Design the backrest for a bench in a 1:24 model tram. It is seen through the saloon windows, mostly from the front and above.

1. It stands on the bench, a flat board 30 mm wide.
2. Behind it are two posts, 2 mm wide, 10 mm to each side of the bench's middle. They rise 18 mm above the bench, and their front faces are in one upright plane.
3. The posts should not show from the front.
4. The proportions should look right for a full-size backrest about half a metre high.
5. It takes only the touch of a hand during assembly, and lives indoors.
6. We need 12,000 a year, fitted by hand.

A plain upright panel does this job. I laser-cut it from 2 mm plywood, which stands on its own edge while the glue sets.

The panel is 30 mm wide, the same as the bench, so the ends line up. It is 20 mm high, or 480 mm at full size, and covers the 18 mm posts with 2 mm to spare. Its lower edge is glued to the bench and its rear face to both posts, so it is held in two directions and the posts keep it upright.

The two top corners are rounded to 2.5 mm. The bottom corners stay square, to give a full-length glue line. No slots or tabs are needed, since the bench and the posts already fix its height and its position front to back.

The part in OpenSCAD (millimetres):

```openscad
// Seat back. Heights count from the ground under the tram; the bench's top is at z = 57.

$fn = 96;

PLY = 2;
SEAT_W = 30;
SEAT_Z = 55;
SEAT_TOP = 77;

HEIGHT = SEAT_TOP - SEAT_Z - PLY;
CORNER_R = 2.5;

module profile() {
    hull() {
        translate([-SEAT_W / 2, 0])
            square([SEAT_W, HEIGHT - CORNER_R]);
        for (side = [-1, 1])
            translate([side * (SEAT_W / 2 - CORNER_R), HEIGHT - CORNER_R])
                circle(r = CORNER_R);
    }
}

translate([0, 0, SEAT_Z + PLY])
    rotate([90, 0, 0])
        linear_extrude(height = PLY, center = true)
            profile();
```
